Each pole of a circuit breaker is driven by a rocker with two equal arms, and this is the pin it rocks on.
- Two steel ribs, 4 thick and 30 apart between centres, hold the pin in reamed 16 mm holes. Allow 1.2 mm along the axis for weld pull and paint.
- Between them sits the rocker's hub with a PTFE-lined bush, 16 bore and 25 long.
- Both arms load the pin the same way with 3.3 kN each, as a blow at every closing.
- Motion: 8.6 degrees and back, 10,000 times, without regular greasing.
- It goes in from one side and must come out again for service.
- 4,500 a year.

Two arms at 3.3 kN put 6.6 kN on the pin. Spread over the 25 mm bush between ribs 30 apart, that bends it with 3,300 × (15 - 6.25) = 29 N m, or about 72 MPa in a 16 mm pin. Pressure in the bush is 6,600 / (16 × 25) = 16.5 MPa.

Strength is therefore easy; the surface matters more, because a lined bush lasts only on a hard, smooth journal. The pin is turned from 16MnCr5, case-hardened and ground 0.06 under 16.

A head of 20 × 2.5 stops it at one rib and an E-clip in a 12 mm groove at the other, so it comes out without damage. The grip is 35.2: the ribs' 34 mm over their outer faces plus the 1.2 mm allowed. Under the head a groove gives the grinding wheel a place to run out and avoids a sharp corner in hardened steel. It runs right up to the head: 15.4 across over the first 2 mm, rounded 0.27 at both ends. A plain round groove, as wide and as deep, would miss this: at the shank it is only 1.37 wide and starts 0.32 below the head, so a ring of full diameter stays there that the wheel can't grind cleanly, and the sharp corner with it. With the head against its rib, 2 mm of the rib's 4 still bear on the shank, at 3,300 / (16 × 2) = 103 MPa, which is under half the yield of mild steel.

The part in FreeCAD (millimetres):

```python
"""Rocker pivot."""

import math
import FreeCAD as App
import Part
from FreeCAD import Vector

RUN = 0.06
E_CLIP = {3.2: (7, 0.6), 5: (11, 0.7), 8: (16, 1), 12: (23, 1.3)}  # by groove: across, thick
LEAD_IN = 0.5
UNDERCUT = (2, 0.3)
PLATE_T = 4
RIB_X = 15
PIVOT_D = 16
PIN_HEAD = (2, 2.5)
FRAME_PLAY = 1.2
ROCKER_GRIP = 2 * RIB_X + PLATE_T + FRAME_PLAY


def half_section(points):
    """The half section (r, z) of a piece that is round about z; ("arc", (r, z)) bows the side that it stands in."""
    sides, start, bow = [], Vector(points[0][0], 0, points[0][1]), None
    for point in points[1:] + points[:1]:
        if point[0] == "arc":
            bow = Vector(point[1][0], 0, point[1][1])
            continue
        end = Vector(point[0], 0, point[1])
        side = Part.LineSegment(start, end) if bow is None else Part.Arc(start, bow, end)
        sides.append(side.toShape())
        start, bow = end, None
    return Part.Face(Part.Wire(sides))


def nose(r, z, way, size=LEAD_IN):
    """The two corners (r, z) of the chamfer at a shaft's end, from its face inward; way: along z into the shaft."""
    return [(r - size, z), (r, z + way * size)]


def headed_pin(d, grip, groove, play=RUN):
    """The head stands on z = 0, with the undercut right below it; an E-clip sits beyond the grip."""
    r, clip, head, high = (d - play) / 2, grip + E_CLIP[groove][1] + 0.05, d / 2 + PIN_HEAD[0], PIN_HEAD[1]
    wide, floor = UNDERCUT[0], d / 2 - UNDERCUT[1]
    corner = r - floor  # the radius at both ends of the undercut
    bow = corner * (1 - math.sqrt(0.5))
    section = half_section([
        (0, high), *nose(head, high, -1), (head, 0), (r, 0),
        ("arc", (floor + bow, -bow)), (floor, -corner), (floor, corner - wide), ("arc", (floor + bow, bow - wide)), (r, -wide),
        (r, -grip), (groove / 2, -grip), (groove / 2, -clip), (r, -clip),
        *nose(r, -clip - 2, 1)[::-1], (0, -clip - 2),
    ])
    return section.revolve(Vector(0, 0, 0), Vector(0, 0, 1), 360)


pin = headed_pin(PIVOT_D, ROCKER_GRIP, 12)

result = pin
Part.show(result)
```
